A gas regulator weighs its outlet pressure against a spring across this part, which also seals the gas from the room.

- The regulator body clamps it on a raised bead, 48.4 to 49.2 mm in diameter, under a flat metal face. Outside the bead the body's land is 53 mm across, and its foot lies 2 mm below the bead's top.
- A plate 19 mm across presses on its middle from above with up to 1.2 kN. From rest, level with the rim, the middle moves 0.5 mm down and 0.2 mm up.
- Gas of up to 13 bar acts from below; above is room air.
- The valve beneath adds up to 126 N of gas force, which fades as the supply runs down. This may raise the outlet by 2 bar at most.
- No sliding friction, which would shift the set pressure.
- Oxygen without grease, helium leak below 1e-8 mbar l/s, -30 to +74 °C.
- 1,500 a year.

A metal foil moves without sliding and lets no helium permeate, as rubber would. I use 0.15 mm strip of nickel alloy C-22, which suits oxygen, bought cold-rolled, half hard, then blanked and pressed.

Area comes first. With the rim held at 48 mm and the middle flat across 19 mm, the effective diameter is about 33.5 mm, or 8.8 cm². Losing 126 N then raises the outlet by 126 N / 880 mm² = 1.4 bar, inside the 2 bar allowed.

Between the two diameters runs one shallow arch, 1.4 mm high. It flexes over the 0.7 mm of travel. It bulges away from the gas, so pressure only stretches it. Stress at the arch's feet is estimated below 700 MPa and needs a life test. Annealed strip yields at about 400 MPa, so it won't do here.

The rim is flat from 48 to 52 mm, which covers the bead. A skirt 1.4 mm deep, with a 53.2 mm bore, centres the foil on the 53 mm land within 0.1 mm, so the bead always meets flat metal.

The part in OpenSCAD (millimetres):

```openscad
// Diaphragm. One shallow arch, which the gas only stretches; the skirt centres it on the body.

$fn = 240;

LAND_D = 53;
CHAMBER_D = 48;
DIAPHRAGM_T = 0.15;
ARCH_ANGLE = 22;
FOIL_R = 0.6;
RIM_SKIRT_D = LAND_D + 0.2;
RIM_SKIRT_H = 1.4;
PAD_D = 19;
eps = 0.01;

// Points of an arc about c from angle a to angle b, without its first point.
function arc(c, r, a, b) =
    let (n = ceil($fn * abs(b - a) / 360))
    [for (i = [1:n]) c + r * [cos(a + (b - a) * i / n), sin(a + (b - a) * i / n)]];

// Half profile of what lies under the diaphragm's lower face, or under a face a skin above it, down to the depth.
module under_foil(skin, depth) {
    arch_r = (CHAMBER_D - PAD_D) / 4 / sin(ARCH_ANGLE) - FOIL_R;
    arch_c = [(CHAMBER_D + PAD_D) / 4, FOIL_R - (arch_r + FOIL_R) * cos(ARCH_ANGLE)];
    rim_x = RIM_SKIRT_D / 2 - FOIL_R;
    polygon(concat(
        [[0, skin], [PAD_D / 2, skin]],
        arc([PAD_D / 2, FOIL_R], FOIL_R - skin, -90, -90 + ARCH_ANGLE),
        arc(arch_c, arch_r + skin, 90 + ARCH_ANGLE, 90 - ARCH_ANGLE),
        arc([CHAMBER_D / 2, FOIL_R], FOIL_R - skin, -90 - ARCH_ANGLE, -90),
        [[rim_x, skin]],
        arc([rim_x, -FOIL_R], FOIL_R + skin, 90, 0),
        [[RIM_SKIRT_D / 2 + skin, -depth], [0, -depth]]
    ));
}

module diaphragm() {
    rotate_extrude()
        difference() {
            under_foil(DIAPHRAGM_T, RIM_SKIRT_H);
            under_foil(0, RIM_SKIRT_H + eps);
        }
}

diaphragm();
```
